Front half of a handheld drone remote with a pull-out phone clamp. Sizes are from the centre of the remote's back, z toward the user's face, y away from the user.

- The rear half ends at z = 17.5 and measures 154 × 79 mm there. A rim, 0.75 mm inside its edge, stands 1 mm higher. Four 2.2 mm screws come through it and the circuit board (top at z = 15.1) at (±66, -15) and (±32, 29).
- Sticks at (±51.5, 10) pivot at z = 21.5. Their trim rings snap into 33 mm holes in a 1.4 mm face at z = 32.5.
- Four 10.4 mm keys at (±27.5, -2) and (±42, -14.5).
- Two shoulder keys, 21.5 × 6.4 mm, come out through the far wall at x = ±56, z = 17.5, half in each half of the case. A lamp on the board shows through the face at (24.7, 16.5).
- The clamp's sleeve, 31.6 mm wide and up to z = 19.2, slides 40 mm toward the user. At its far end a lug stands out 2 mm on each side, from y = 34 to 38 when it is shut. In it runs a slide 25 mm wide, up to z = 22.2, on which the phone lies.
- The clamp's jaw shuts over the near part of the face. Its two tongues, 10 mm wide at x = ±62 and from z = 20.9 to 22.7, then reach to y = -21.
- Two rubber pads for the phone's far edge, 24 × 8 mm and 1 mm thick, are stuck on at x = ±55, z = 27, with their backs at y = -22.3.
- The clamp's spring hooks on at y = 33.5, z = 18.85, and pulls toward the user with up to 9.5 N.
- The phone's far edge must not lift out.
- 50,000 a year; dropped now and then.

The spring's hook decides more than it seems to. It needs a post hanging from the face, and 9.5 N acts 12.2 mm below the post's root. A bare post about 3 mm thick would see 116 N mm / 2.8 mm³ = 41 MPa, about the strength of ABS. So a rib ties it to the far wall down to z = 22.5. Below that the lever is 3.7 mm and the stress about 15 MPa.

The rest is a 1.4 mm ABS shell, injection moulded, with radii at the roots of its bosses against drops. The near part of the face steps down to z = 20.7 to make room for the clamp. Along the step, two lips 29 mm wide hold the phone's far edge down.

Guides on both sides keep the sleeve straight, and their ends stop it after 40 mm. The mould's core rises through the clamp's openings and up under the lips, whose windows lean 3° to shut cleanly, so no slides are needed. The key holes are 10.8 mm, for 0.2 mm of play all round.

CAD program (build123d, mm):

```python
"""Remote front."""

import math
from build123d import *

DRAFT = 0.7
SHUT_OFF = 3
PILOT = 1.35
REMOTE, REMOTE_CORNERS, CASE_WALL = (154, 79), (15, 19), 1.4
CASE_RADIUS = CASE_WALL / 2  # in its inside corners
SPLIT = 17.5
LEDGE = 20.7
FACE = 32.5
STEP, STEP_BEVEL, STEP_CORNER = [(38, -21.5), (28, -11.3)], 1.2, 8
PANEL_SEAM = 18.5
SEAM_GROOVE = 0.5
THUMB_NOTCH, LAMP_HOLE = (4, 16), (24.7, 16.5, 2.4)
STICK = (51.5, 10)
BEZEL_HOLE = 33
KEYS = [(27.5, -2), (42, -14.5)]
KEY = 10.4
SHOULDER_X = 56
SHOULDER_KEY = (21.5, 6.4)
RADIO_Z = 14.1
RADIO_THICK = 1
RADIO_TOP = RADIO_Z + RADIO_THICK
CASE_SCREWS = [(66, -15), (32, 29)]
STAGE_TRAVEL, SLIDE_ENDS, SLIDE_LUG, SLIDE_PLAY, SLIDE_WALL = 40, (-38.1, 38), 4, 0.1, 1
SLEEVE = 31.6
SLEEVE_Z = 15.55
SLEEVE_TOP = LEDGE - CASE_WALL - SLIDE_PLAY
SLIDE_CROWN = 25
SLIDE_TOP = 22.2
SLIDE_Z, STAGE_STOP = SLEEVE_Z + SLIDE_WALL + 0.05, SLIDE_ENDS[1] - SLIDE_LUG - STAGE_TRAVEL
JAW_RIM = LEDGE + 0.2
JAW_GAP = 1.8
JAW_TONGUE = (62, 10, 1.8)
PAD_X = 55
PAD_Y = STEP[0][1] - JAW_GAP + 1
STEP_LIP = (29, 3.8, 1.2)
SPRING_POSTS = (-33, 33.5)
SPRING_POST = 2.8
ALONG_Y = Location(Plane.ZX)  # local x, y, z lie along z, x, y
CUT = Mode.SUBTRACT


def both(*points):
    return [(side * x, y) for x, y in points for side in (-1, 1)]


def tan(degrees):
    return math.tan(math.radians(degrees))


def peg(d, root, tip, draft=DRAFT, mode=Mode.ADD):
    """A boss or hole along z: d across at its tip, wider toward its root."""
    radii = (d / 2 + abs(tip - root) * tan(draft), d / 2)[:: 1 if tip > root else -1]
    with Locations((0, 0, (root + tip) / 2)):
        if draft:
            Cone(*radii, abs(tip - root), mode=mode)
        else:
            Cylinder(d / 2, abs(tip - root), mode=mode)


def pilot(mouth, floor, d=PILOT):
    """The hole for a thread-forming screw, d across at half its depth, with its lead-in."""
    peg(d - abs(floor - mouth) * tan(DRAFT), mouth, floor, mode=CUT)
    peg(d, mouth, mouth + math.copysign(0.3, floor - mouth), 40, CUT)


def block(length, width, root, tip, corner=0, edge=0, draft=DRAFT, mode=Mode.ADD):
    """A rib, pad or pocket along z: length by width at its tip, wider toward its root; edge rounds the tip."""
    grow = abs(tip - root) * tan(draft)
    with BuildPart() as pad:
        with BuildSketch(Plane((0, 0, root), x_dir=(1, 0, 0), z_dir=(0, 0, tip - root))):
            if corner:
                RectangleRounded(length + 2 * grow, width + 2 * grow, corner + grow)
            else:
                Rectangle(length + 2 * grow, width + 2 * grow)
        extrude(amount=abs(tip - root), taper=draft)
        if edge:
            fillet(pad.edges().group_by(Axis.Z)[-1 if tip > root else 0], edge)
    add(pad.part, mode=mode)


def case_outline(inset, z):
    with BuildSketch(Plane.XY.offset(z)) as outline:
        Rectangle(REMOTE[0] - 2 * inset, REMOTE[1] - 2 * inset)
        for corners, radius in zip(outline.vertices().group_by(Axis.Y)[::-1], REMOTE_CORNERS):
            fillet([outline.vertices().sort_by_distance(v)[0] for v in corners], radius - inset)
    return outline.sketch


def below_step(shift, z):
    """All that lies nearer than the step across the face, with the step moved toward the user."""
    right = [(REMOTE[0], -REMOTE[1]), (REMOTE[0], STEP[0][1] - shift), *[(x - shift * tan(22.5), y - shift) for x, y in STEP]]
    with BuildSketch(Plane.XY.offset(z)) as region:
        Polygon(*right, *[(-x, y) for x, y in right[::-1]], align=None)
    return region.sketch


def front_body(inset, bevelled=True):
    start, side = SPLIT - (1 if inset else 0), REMOTE[0] / 2 + 0.4 - inset
    with BuildSketch(Plane.XY.offset(LEDGE - inset)) as ledge:  # the face has round corners over it
        add(below_step(STEP_BEVEL - inset, 0))
        with Locations(*both((side + 10, STEP[0][1]))):
            Rectangle(20, 3 * STEP_CORNER)
        fillet([ledge.vertices().sort_by_distance(corner)[0] for corner in both((side, STEP[0][1]))], STEP_CORNER - inset)
    with BuildPart() as body:
        extrude(case_outline(inset, start), amount=FACE - inset - start, taper=1.5)
        extrude(ledge.sketch, amount=FACE - LEDGE + 1, taper=-1, mode=CUT)
        if bevelled:
            chamfer(body.faces().sort_by(Axis.Z)[-1].edges(), STEP_BEVEL - 0.2 - 0.4 * inset)
        with Locations((REMOTE[0] / 2 + 11.2, THUMB_NOTCH[0])):
            peg(THUMB_NOTCH[1] + 8 + 2 * inset, FACE + 1, FACE - 4.5 - inset, 20, CUT)
    return body.part


def seam_groove(length, width, face):
    block(length + 0.2, width + 0.2, face + 0.1, face - SEAM_GROOVE, draft=40, mode=CUT)


def under_lips():
    """The room under both lips of the face, which runs on through the ledge; a pad is stuck to its back."""
    with BuildPart() as room:
        with Locations(*both((PAD_X, PAD_Y - STEP_LIP[1] / 2))):
            block(STEP_LIP[0] + 0.4, STEP_LIP[1] - 0.1, LEDGE - CASE_WALL - 0.5, FACE - STEP_LIP[2], draft=SHUT_OFF)
        split(bisect_by=Plane((0, PAD_Y - 0.05, FACE - STEP_LIP[2]), z_dir=(0, -1, -tan(DRAFT))))
    return room.solids()


def shoulder_windows():
    with Locations(*[ALONG_Y * Pos(SPLIT, way * SHOULDER_X) for way in (-1, 1)]):
        block(SHOULDER_KEY[1] + 0.5, SHOULDER_KEY[0] + 0.5, REMOTE[1] / 2 - 5, REMOTE[1] / 2 + 1, corner=1.7, draft=0, mode=CUT)


ceiling = FACE - CASE_WALL / 2
with BuildPart() as front:
    add(front_body(0))
    fillet([e for e in front.edges() if abs(e.center().Z - LEDGE) < 0.01 and e.center().Y > STEP[0][1] - 2 and abs(e.center().X) < PAD_X + 1], CASE_RADIUS)  # behind the jaw
    add(front_body(CASE_WALL), mode=CUT)
    extrude(case_outline(0.65, SPLIT), amount=1.1, mode=CUT)
    with Locations(*both(*CASE_SCREWS)):
        peg(4.4, ceiling, RADIO_TOP)
        fillet(front.edges(Select.NEW), CASE_RADIUS)
        pilot(RADIO_TOP, RADIO_TOP + 8, 1.75)
    near, inner = SLIDE_ENDS[0] + 0.3, STEP[1][1] - STEP_BEVEL + CASE_WALL / 2
    for y0, y1, root in ((near, inner, LEDGE - CASE_WALL / 2), (inner, STAGE_STOP, ceiling)):  # the sleeve's guides run from its stop to the wall
        with Locations(*both((SLEEVE / 2 + SLIDE_PLAY + 0.65, (y0 + y1) / 2))):
            block(1.2, y1 - y0 + (0.1 if y0 == near else -0.1), root, SLEEVE_Z + 0.1)
    fillet([e for e in front.edges().filter_by(Axis.Y) if 1 < abs(e.center().X) - SLEEVE / 2 < 2 and e.center().Z > SLEEVE_TOP and e.length > 3], CASE_RADIUS)
    with Locations(*both((SLEEVE / 2 - 0.7, STAGE_STOP - 0.7))):
        block(3.6, 1.1, ceiling, SLEEVE_TOP + SLIDE_PLAY)  # holds the sleeve's tail down
    with Locations((0, SPRING_POSTS[1])):
        peg(SPRING_POST, ceiling, SLIDE_Z + 0.1, 0.5)
        with Locations((0, (REMOTE[1] / 2 - 1.2 - SPRING_POSTS[1]) / 2)):
            block(1.2, REMOTE[1] / 2 - 1.2 - SPRING_POSTS[1], ceiling, SLIDE_TOP + 0.3)
    with BuildSketch(Plane.YZ), Locations((STEP[0][1], FACE)):
        Polygon((0, 0), (1.1 - STEP_LIP[1], 0), (-STEP_LIP[1], -0.6), (-STEP_LIP[1], -STEP_LIP[2]), (-0.4, -STEP_LIP[2] - 0.1), align=None)
    lip = extrude(amount=STEP_LIP[0] / 2, both=True, mode=Mode.PRIVATE)
    with Locations(*both((PAD_X, 0))):
        add(lip)
    with Locations(*both((PAD_X, PAD_Y + 0.9))):
        block(STEP_LIP[0] + 1, 0.8, ceiling, LEDGE - CASE_WALL, draft=0.55)  # backs the wall behind each pad
    add(under_lips(), mode=CUT)
    with Locations(*both((PAD_X, STEP[0][1] - 0.3))):
        seam_groove(STEP_LIP[0], 0, FACE)  # the face's edge runs on behind each lip
    with Locations(LAMP_HOLE[:2]):
        peg(LAMP_HOLE[2] + 2.2, ceiling, RADIO_TOP + 2.5)  # light shaft
        fillet(front.edges(Select.NEW), CASE_RADIUS)
        peg(LAMP_HOLE[2], RADIO_TOP, FACE, 0.5, CUT)
    with BuildSketch(Plane.XY.offset(FACE)):
        with Locations(*both(STICK)):
            Circle(BEZEL_HOLE / 2)
        with Locations(*both(*KEYS)):
            Circle(KEY / 2 + 0.2)
    extrude(amount=-CASE_WALL - 0.1, mode=CUT)
    with Locations(*both((PANEL_SEAM, 14))):
        seam_groove(0, 56, FACE)
    with Locations((0, -REMOTE[1] / 2)):  # ways for the clamp's sleeve and slide
        block(SLEEVE + 2 * SLIDE_PLAY, 3.2, SPLIT - 1, SLEEVE_TOP + SLIDE_PLAY, draft=0, mode=CUT)
        block(SLIDE_CROWN + 0.5, 59, SPLIT - 1, SLIDE_TOP + 0.2, mode=CUT)
    with Locations(*both((JAW_TONGUE[0], STEP[0][1] - 0.6))):  # take the tongues of the shut jaw
        block(JAW_TONGUE[1] + 0.5, 3.6, SPLIT - 1, JAW_RIM + JAW_TONGUE[2] + 0.2, mode=CUT)
    shoulder_windows()

result = front.part
```
